A laser scanner in a robot's column looks out to the rear through a slot. The slot needs a window that keeps rain out and hides the scanner.

What is fixed:
- The column's cover is a 2.5 mm plastic moulding. Behind the slot its inside is a half cylinder of 85.5 mm radius about an upright axis.
- The slot runs from 855 to 912 mm above ground. It goes round the rear and ends on each side 16 mm behind that axis.
- The scanner works in near infrared, across the slot's whole width. Joints or posts in the slot would blind it.
- Sun, rain, and -15 to +40 °C.
- The outside of the cover must stay free of frames.
- 120 pieces a year.

No post may stand in the slot, so the window is one curved piece. I cut a strip of 2 mm acrylic, of a grade that is dark to the eye and clear to infrared, then heat it and bend it over a simple former. At 120 a year that needs no mould.

The pane is bonded from inside, which leaves the outside free. Its outer radius is 85.35 mm, so it follows the cover's wall with 0.15 mm to spare.

For the bond it overlaps the slot by 7 mm above and below, which makes it 71 mm tall. It bends through 166 degrees and then runs straight for 3 mm at each end. That brings its ends almost 9 mm past the slot's ends, so the bond line closes all round.

The model, in OpenSCAD:

```openscad
// Column pane. Dark to the eye and clear to the scanner's infrared; bonded behind the cover's slot.
//
// x is forward and z is up from the ground; the axis of the cover's half cylinder stands at x = HOOD_X, y = 0.

$fn = 180;

COLUMN_HALF = 88;
COLUMN_WALL = 2.5;
HOOD_X = -504;
SLOT_Z = [855, 912];
PANE_T = 2;
PANE_LAP = 7;
PANE_FLAT = 3;  // straight run past each end of the bend

radius = COLUMN_HALF - COLUMN_WALL - 0.15;
half = 83;

// End of a face of radius r, on the side of y given by side.
function end(r, side) = [
    -r * cos(half) + PANE_FLAT * sin(half),
    side * (r * sin(half) + PANE_FLAT * cos(half))
];

// One face of the sheet, from its +y end round the bend to its -y end.
function face(r) = concat(
    [end(r, 1)],
    [for (i = [0:$fn]) let (a = 180 - half + 2 * half * i / $fn) r * [cos(a), sin(a)]],
    [end(r, -1)]
);

function reversed(points) = [for (i = [len(points) - 1:-1:0]) points[i]];

// Sheet of thickness t, bent to the given outer radius about the z axis.
module folded(t, radius, z0, z1) {
    translate([0, 0, z0])
        linear_extrude(z1 - z0)
            polygon(concat(face(radius), reversed(face(radius - t))));
}

translate([HOOD_X, 0, 0])
    folded(PANE_T, radius, SLOT_Z[0] - PANE_LAP, SLOT_Z[1] + PANE_LAP);
```
